Between the two steel plates of a holding brake runs a disc that carries the linings and passes their torque to the motor shaft. Please design that carrier.

It slides on a hub with 24 involute teeth of module 1.5 and 20°, on a 36 pitch circle, tips 38.1 across, each tooth 0.08 thinner than nominal to give the play. The hub enters blind from the front during assembly, with a cone first and then pointed teeth, while the brake is held open and the shaft turns slowly.

A lining ring, 66 to 91 in diameter and 1.5 thick, is bonded to each face. The clamped pack must measure 6.0, as its thickness sets the brake's air gap of 0.2. Three posts leave a free circle of 92. The torque is 12.5 N m when the brake slips. Moisture may condense inside. 20,000 a year.

Internal teeth are the costly feature, so the disc is pressed and sintered with them in place of broaching. Stainless powder needs no plating, which would spoil the thickness and the bond.

The pack leaves 6.0 − 2 × 1.5 = 3.0 mm for the disc. Sintering does not hold that closely enough for a 0.2 mm gap, so both faces are ground. The outside is 91 mm, flush with the linings and 0.5 mm inside the posts.

At the 18 mm pitch radius, 12.5 N m is 694 N. The teeth meet over 2.1 mm of height and 2.2 mm of full width; with all 24 sharing, that is 6 MPa, so uneven sharing does no harm.

On the front face the tooth spaces widen by 1.3 mm over the first 0.8 mm of depth. This points the disc's teeth, but leaves their ends 2.36 − 1.3 = 1.06 mm wide at the pitch circle. They can still land on the ends of the hub's teeth, and slip between them only as the shaft turns, so the hub must not be forced in with the shaft at rest.

The part in FreeCAD (millimetres):

```python
"""Friction disc."""

import math
import FreeCAD as App
import Part
from FreeCAD import Vector

DISC_D = 91
DISC_T = 3
SPLINE_MODULE = 1.5
SPLINE_TEETH = 24
DISC_POINT_L = 0.8
DISC_POINT = 1.3


def polar(radius, degrees, z):
    return Vector(radius * math.cos(math.radians(degrees)), radius * math.sin(math.radians(degrees)), z)


def spline_outline(z, root, tip, thicker):
    """Involute teeth of 20 degrees, root and tip in modules from the pitch circle."""
    pitch = SPLINE_MODULE * SPLINE_TEETH / 2
    base = pitch * math.cos(math.radians(20))
    radii = (pitch - root * SPLINE_MODULE, pitch, pitch + tip * SPLINE_MODULE)

    def involute(r):
        angle = math.acos(min(base / r, 1))
        return math.degrees(math.tan(angle) - angle)

    halves = [90 / SPLINE_TEETH + math.degrees(thicker / 2 / pitch) + involute(pitch) - involute(r) for r in radii]
    step = 360 / SPLINE_TEETH
    edges = []
    for k in range(SPLINE_TEETH):
        middle = k * step
        rising = [polar(r, middle - h, z) for r, h in zip(radii, halves)]
        top = [polar(radii[2], middle + side * halves[2], z) for side in (-1, 0, 1)]
        falling = [polar(r, middle + h, z) for r, h in zip(radii[::-1], halves[::-1])]
        bottom = [polar(radii[0], middle + a, z) for a in (halves[0], step / 2, step - halves[0])]
        edges += [Part.Arc(*points).toShape() for points in (rising, top, falling, bottom)]
    return Part.Wire(edges)


SPLINE_SHORT, SPLINE_LONG = 0.7, 0.9  # modules from the pitch circle, to a tooth's tip and to its root


def disc_teeth(z, wider=0):
    return spline_outline(z, SPLINE_SHORT - 0.15 * wider, SPLINE_LONG + 0.05 * wider, wider)


disc = Part.makeCylinder(DISC_D / 2, DISC_T)
teeth = Part.makeLoft([disc_teeth(0, DISC_POINT), disc_teeth(DISC_POINT_L), disc_teeth(DISC_T)], True, True)

result = disc.cut(teeth)
Part.show(result)
```
